Please design the outboard lever of a mower's deck lift. An actuator pushes a pin held between this lever and an inboard one. The inboard lever carries the deck; this one passes its share on through a cross tube.

With the pivot as datum, all three centres lie on one line, leaning 13.5 degrees forward of upright:

- pivot, for an M10 bolt that clamps both levers to a sleeve, which turns in bushes in the frame: 0 mm
- actuator's pin, 8 mm in diameter: 52 mm
- cross tube, 20 mm outside, fixed in for good: 100 mm

The actuator's full 1,500 N meets the pin 21 mm from this lever and 28 mm from the inboard one, so 860 N comes on this lever. The lift swings through 60 degrees. It works outdoors beside a muddy track, and four levers on one tube must turn about a common axis. 800 a year.

Everything lies in one plane, so a flat plate does the job: 6 mm S355, laser cut, with no folds.

The pin's 860 N at 52 mm from the pivot is held by 447 N at the tube, 100 mm out. The bending is greatest at the pin: 447 N × 48 mm = 21.5 N m. The plate is about 35 mm wide there, and with the 8.1 mm hole taken off it sees some 18 MPa. The pin presses its hole with 860 N / (8.1 × 6 mm), again 18 MPa. Strength is ample; the thickness also gives the tube a firm weld and the pin a broad seat.

Accuracy matters more. The 10.2 mm pivot hole and the 8.1 mm pin hole are drilled and reamed in a jig, since a lasered hole is too rough and tapered to seat the pin or to set the lever true on the common axis. Nothing turns in the pivot hole itself: the lever is clamped to its sleeve. The tube's hole is 20.3 mm, enough to slide the lever on and line it up before welding. A 16 mm radius round the tube leaves about 6 mm of plate for the weld.

The part in build123d (millimetres):

```python
"""Outer crank."""

import math
from build123d import *

CRANK_T = 6
CRANK_LEAN, CRANK_L, CRANK_PIN_R = 13.5, 100, 52
LIFT_TUBE_D = 20
SLEEVE_BORE = 10.2
LINK_HOLE = 8.1


def sin(degrees):
    return math.sin(math.radians(degrees))


def cos(degrees):
    return math.cos(math.radians(degrees))


CRANK_PIN = (-CRANK_PIN_R * sin(CRANK_LEAN), CRANK_PIN_R * cos(CRANK_LEAN))  # from the pivot
CRANK_TOP = (-CRANK_L * sin(CRANK_LEAN), CRANK_L * cos(CRANK_LEAN))


def headings(circles):
    """The direction of each straight of a band that runs anticlockwise round circles (x, y, r); r < 0 is a hollow."""
    pairs = zip(circles, [*circles[1:], circles[0]])
    return [math.degrees(math.atan2(b[1] - a[1], b[0] - a[0]) + math.asin((a[2] - b[2]) / math.dist(a[:2], b[:2]))) for a, b in pairs]


def band(*circles):
    """The face inside that band."""
    ways = headings(circles)
    touch = lambda c, way: (c[0] + c[2] * sin(way), c[1] - c[2] * cos(way))
    with BuildSketch() as sketch:
        with BuildLine():
            for k, circle in enumerate(circles):
                came, goes = ways[k - 1], ways[k]
                turn = (goes - came) % 360 if circle[2] > 0 else -((came - goes) % 360)
                if circle[2]:
                    ThreePointArc(touch(circle, came), touch(circle, came + turn / 2), touch(circle, goes))
                Line(touch(circle, goes), touch(circles[(k + 1) % len(circles)], goes))
        make_face()
    return sketch.sketch


outline = band((-5, -9, 10), (14, -5, 10), (*CRANK_TOP, 16))
holes = [(CRANK_TOP, LIFT_TUBE_D + 0.3)]

with BuildPart() as lever:
    with BuildSketch(Plane.XZ):
        add(outline)
        for at, d in [((0, 0), SLEEVE_BORE), (CRANK_PIN, LINK_HOLE), *holes]:
            with Locations(at):
                Circle(d / 2, mode=Mode.SUBTRACT)
    extrude(amount=CRANK_T / 2, both=True)

result = lever.part
```
